A screen hangs from the end of a bent aluminium tube and turns about a vertical axis; this piece joins the two. Take that axis and the top rim of the drive housing below as datum. The rim is 82 mm outside and 76 mm inside, and three M4 screws on a 31 mm radius tie the housing up from its floor. The upper bearing, 17 × 30 × 7 mm, has its top 11 mm above the rim, and the whole weight of 64 N hangs on it. The tube's end is centred 50 mm behind the axis and 16 mm up, and slopes down rearward at 14°. Its hollow is 74 × 41 mm, and two M5 screws enter through each side, 11 and 34 mm from the end. A 6 mm cable leaves the tube above, and two plugged leads come up from the housing. A push of 100 N may act 0.41 m below the rim. A steel plate for the plugs stands over the floor on three spacers with M3 screws: two are 21 mm ahead of the axis and 18 mm to either side, and one is 26 mm behind it and 23 mm to the right, seen from behind. A plastic cap closes the top, held by one M3 screw 38 mm ahead of the axis. 1,000 a year are needed.

Bearing, housing and tube must keep their places to each other, so all three seats are milled in one block of 6061-T6.

- **Bearing:** it drops in from above on to a shoulder with a 27 mm bore and 7 mm of metal under it. The weight therefore presses it home.
- **Housing:** a spigot, 75.9 mm across and 3 mm high, centres the rim. The three tie screws' heads lie in counterbores 5 mm deep, below the floor's face.
- **Tube:** a solid tongue enters it by 44 mm. It is 72.4 mm wide in the 74 mm hollow, which leaves 0.8 mm a side for shims, so the screws clamp solid in any bent tube. A 1 mm chamfer leads it in.
- **Cable:** the tongue ends 5 mm above the tube's centre and leaves the space over it free. Two 12 mm holes pass the leads.
- **Strength:** 100 N × 0.41 m is 41 N m. That is about 8 MPa at the tongue's root and 32 MPa in the weaker section ahead of it, an 11 mm floor between two 4 mm rims.
- **Top:** a 4 mm rim surrounds the wiring space and carries the cap. Four M3 threads in the floor, 7 mm deep, take the screws of plate and cap.

CAD program (FreeCAD, mm):

```python
"""Arm tip, in the cart's own frame: z = 0 is the floor and +x the rear.

The screen's vertical axis stands at x = PAN_X, y = 0, and the housing's top rim lies at z = TIP_Z. The gooseneck is the bent tube.
"""

import math
import FreeCAD as App
import Part
from FreeCAD import Vector

PAN_X = -343
GOOSE_W, GOOSE_SIDE, GOOSE_BOW, GOOSE_X = 86, 34, 6, -3
GOOSE_KNEE, GOOSE_BENDS = 1532, [(45, 290), (31, 440)]  # angle and radius of each bend
TIP_W = 84
TIP_NOSE = -351
TIP_Z = 1837
TIP_SPLIT = 1860
NECK_D = 82
GOOSE_WALL = 2.5
GOOSE_CHEEK = 5
TRIM_T = 1
TONGUE_L, TONGUE_TOP, TONGUE_PLAY, TONGUE_SCREWS = 44, 5, 0.8, [(-3, 11), (-3, 34)]  # the arm tip's tongue in the gooseneck
MODULE = 0.8
PINION_TEETH = 17
PAN_TEETH = 49
BEARING_OD = 30
BEARING_W = 7
SHOULDER_D = 27
SEAT_D = BEARING_OD - 0.01  # K7: a tighter seat would pinch the bearing's thin outer ring; the weight holds it on its shoulder
STOP_R = 30
PAN_CENTRES = MODULE * (PINION_TEETH + PAN_TEETH) / 2
HOUSING_WALL, SPIGOT_H, TIP_FLOOR, TIP_WALL, TIP_REAR, TIE_SEAT = 3, 3, 1848, 4, -304, 1843
TIE_R = 31
TIE_ANGLES = (0, 115, -115)
PAN_READER_ANGLE = -60
CAP_SCREW_X = -381
TIP_PILLARS = [(-21, 18), (-21, -18), (26, 23)]
COUPLER_WAY = 12
DOWN = Vector(0, 0, -1)
PITCH = {2: 0.4, 2.5: 0.45, 3: 0.5, 4: 0.7, 5: 0.8, 6: 1, 8: 1.25, 10: 1.5, 12: 1.75}
CLEAR = {2: 2.4, 2.5: 2.9, 3: 3.4, 4: 4.5, 5: 5.5, 6: 6.6, 8: 9}
CORE = {2: 1.6, 2.5: 2.05, 3: 2.5, 4: 3.3, 5: 4.2, 6: 5, 8: 6.8, 10: 8.5, 12: 10.2}


def bore(at, along, d, depth, tap=0, thread=0, sink=0, counter=()):
    """A drilled hole: its mouth, direction, drill and depth; tap and thread depth, countersink and counterbore (diameter, depth), if any."""
    cutter = Part.makeCylinder(d / 2, depth, at, along)
    if tap:
        cutter = cutter.fuse(Part.makeCylinder(tap / 2, thread, at, along))
    if counter:
        cutter = cutter.fuse(Part.makeCylinder(counter[0] / 2, counter[1], at, along))
    if sink:
        cutter = cutter.fuse(Part.makeCone(sink / 2, 0, sink / 2, at, along))
    return cutter


def tapped(at, along, size, thread):
    return bore(at, along, CORE[size], thread + 3 * PITCH[size], size, thread)


def polar(radius, angle):
    return radius * math.cos(math.radians(angle)), radius * math.sin(math.radians(angle))


def bowed(front, rear, width, bow, corner):
    """A section with flat sides and a bowed front and back."""
    side = width / 2
    r = (side**2 + bow**2) / (2 * bow)
    y = side - corner
    turn = math.asin(y / (r - corner))  # from the middle of the bow to its rounded corner
    half_way = (turn + math.pi / 2) / 2
    edges, flats = [], []
    for end, way in ((front, -1), (rear, 1)):
        centre = end + way * (bow - r)
        x = centre + way * (r - corner) * math.cos(turn)
        touch_x, touch_y = centre + way * r * math.cos(turn), r * math.sin(turn)
        mid_x, mid_y = x + way * corner * math.cos(half_way), y + corner * math.sin(half_way)
        edges.append(Part.Arc(Vector(touch_x, touch_y, 0), Vector(end + way * bow, 0, 0), Vector(touch_x, -touch_y, 0)).toShape())
        for s in (1, -1):
            edges.append(Part.Arc(Vector(x, s * side, 0), Vector(mid_x, s * mid_y, 0), Vector(touch_x, s * touch_y, 0)).toShape())
        flats.append(x)
    for s in (1, -1):
        edges.append(Part.LineSegment(Vector(flats[0], s * side, 0), Vector(flats[1], s * side, 0)).toShape())
    return Part.Face(Part.Wire(Part.sortEdges(edges)[0]))


def goose_end():
    """The end of the gooseneck's centre line as (x, z)."""
    x, z, turned = GOOSE_X, GOOSE_KNEE, 0
    for angle, radius in GOOSE_BENDS:
        x0, z0 = polar(radius, turned)
        turned += angle
        x1, z1 = polar(radius, turned)
        x, z = x + x1 - x0, z + z1 - z0
    return x, z


GOOSE_LEAN = 90 - sum(angle for angle, _ in GOOSE_BENDS)
END_X, END_Z = goose_end()
GOOSE_END = App.Placement(
    Vector(END_X, 0, END_Z),
    App.Rotation(Vector(0, 1, 0), GOOSE_LEAN) * App.Rotation(Vector(0, 1, 0), Vector(0, 0, 1), Vector(1, 0, 0), "ZXY"),
)  # z points into the tube


def tip_outline(inset=0.0, rear=TIP_NOSE + 80):
    r = TIP_W / 2 - inset
    nose = Part.Arc(Vector(TIP_NOSE, r, 0), Vector(TIP_NOSE - r, 0, 0), Vector(TIP_NOSE, -r, 0)).toShape()
    sides = Part.makePolygon([Vector(TIP_NOSE, -r, 0), Vector(rear, -r, 0), Vector(rear, r, 0), Vector(TIP_NOSE, r, 0)])
    return Part.Face(Part.Wire([nose] + sides.Edges))


def goose_room(play=0.0):
    """The gooseneck's hollow about its own middle, less some play."""
    half = GOOSE_SIDE / 2 - 1 - play
    return bowed(-half, half, GOOSE_W - 2 * (TRIM_T + GOOSE_CHEEK + play), GOOSE_BOW + 1 - GOOSE_WALL, 3)


def tongue_screws(y):
    """Where the arm tip's screws cross the faces at +y and -y, and their way."""
    return [(GOOSE_END.multVec(Vector(side * y, up, along)), Vector(0, -side, 0)) for side in (1, -1) for up, along in TONGUE_SCREWS]


GOOSE_FLAT = GOOSE_W / 2 - TRIM_T
SPIGOT_D = NECK_D - 2 * HOUSING_WALL
PAN_MOTOR = (-PAN_CENTRES, 0)  # from the pan axis
LEAD_WAYS = [PAN_MOTOR, polar(STOP_R, PAN_READER_ANGLE)]  # of the pan motor and the pan encoder
TIES = [polar(TIE_R, a) for a in TIE_ANGLES]
TIP_SPIGOT, TIP_THICK = SPIGOT_D - 0.1, TIP_FLOOR - TIP_Z + SPIGOT_H
TIP_SEAT = bore(Vector(PAN_X, 0, TIP_FLOOR), DOWN, SHOULDER_D, TIP_THICK, counter=(SEAT_D, BEARING_W), sink=BEARING_OD + 1)
TIP_BORES = (
    [bore(Vector(PAN_X + x, y, TIP_FLOOR), DOWN, CLEAR[4], TIP_THICK, counter=(8, TIP_FLOOR - TIE_SEAT)) for x, y in TIES]
    + [bore(Vector(PAN_X + x, y, TIP_FLOOR), DOWN, COUPLER_WAY, TIP_THICK) for x, y in LEAD_WAYS]
    + [tapped(Vector(PAN_X + x, y, TIP_FLOOR), DOWN, 3, 7) for x, y in TIP_PILLARS]
    + [tapped(Vector(CAP_SCREW_X, 0, TIP_FLOOR), DOWN, 3, 7)]
)
TONGUE_Y = GOOSE_FLAT - GOOSE_CHEEK - TONGUE_PLAY
TONGUE_BORES = [tapped(at, way, 5, 13) for at, way in tongue_screws(TONGUE_Y)]
TONGUE_ROOT = END_X - (END_Z - TIP_Z) * math.tan(math.radians(GOOSE_LEAN))  # where the shoulder meets the underside
TONGUE_LEAD = 1


def tip_hollow():
    hollow = tip_outline(TIP_WALL, TIP_REAR).extrude(Vector(0, 0, 20))
    corners = [e for e in hollow.Edges if e.BoundBox.ZLength > 1 and e.CenterOfMass.x > TIP_REAR - 0.01]
    return hollow.makeFillet(8, corners).translated(Vector(0, 0, TIP_FLOOR))


# The tongue lies on the gooseneck's end; the cables pass over it.
tongue = goose_room(TONGUE_PLAY).extrude(Vector(0, 0, TONGUE_L))
tongue = tongue.cut(Part.makeBox(50, 100, TONGUE_L + 20, Vector(TONGUE_TOP, -50, -10))).Solids[0]
tongue = tongue.makeChamfer(TONGUE_LEAD, [e for e in tongue.Edges if e.CenterOfMass.z > TONGUE_L - 0.01])
upright = App.Placement(Vector(0, 0, 0), App.Rotation(Vector(0, 0, 1), 90))
tongue = tongue.transformed((GOOSE_END * upright).toMatrix())
tongue = tongue.cut(Part.makeBox(50, 100, 100, Vector(TONGUE_ROOT - 50, -50, TIP_Z - 50)))

tip = tip_outline().extrude(Vector(0, 0, TIP_SPLIT - TIP_Z)).translated(Vector(0, 0, TIP_Z))
tip = tip.fuse(Part.makeCylinder(TIP_SPIGOT / 2, SPIGOT_H, Vector(PAN_X, 0, TIP_Z - SPIGOT_H)))
tip = tip.cut(Part.makeBox(200, 200, 100, Vector(-100, -100, 0)).transformed(GOOSE_END.toMatrix()))
tip = tip.fuse(tongue).removeSplitter()
tip = tip.cut(tip_hollow())
tip = tip.cut(TIP_BORES + TONGUE_BORES + [TIP_SEAT])

result = tip.removeSplitter()
Part.show(result)
```
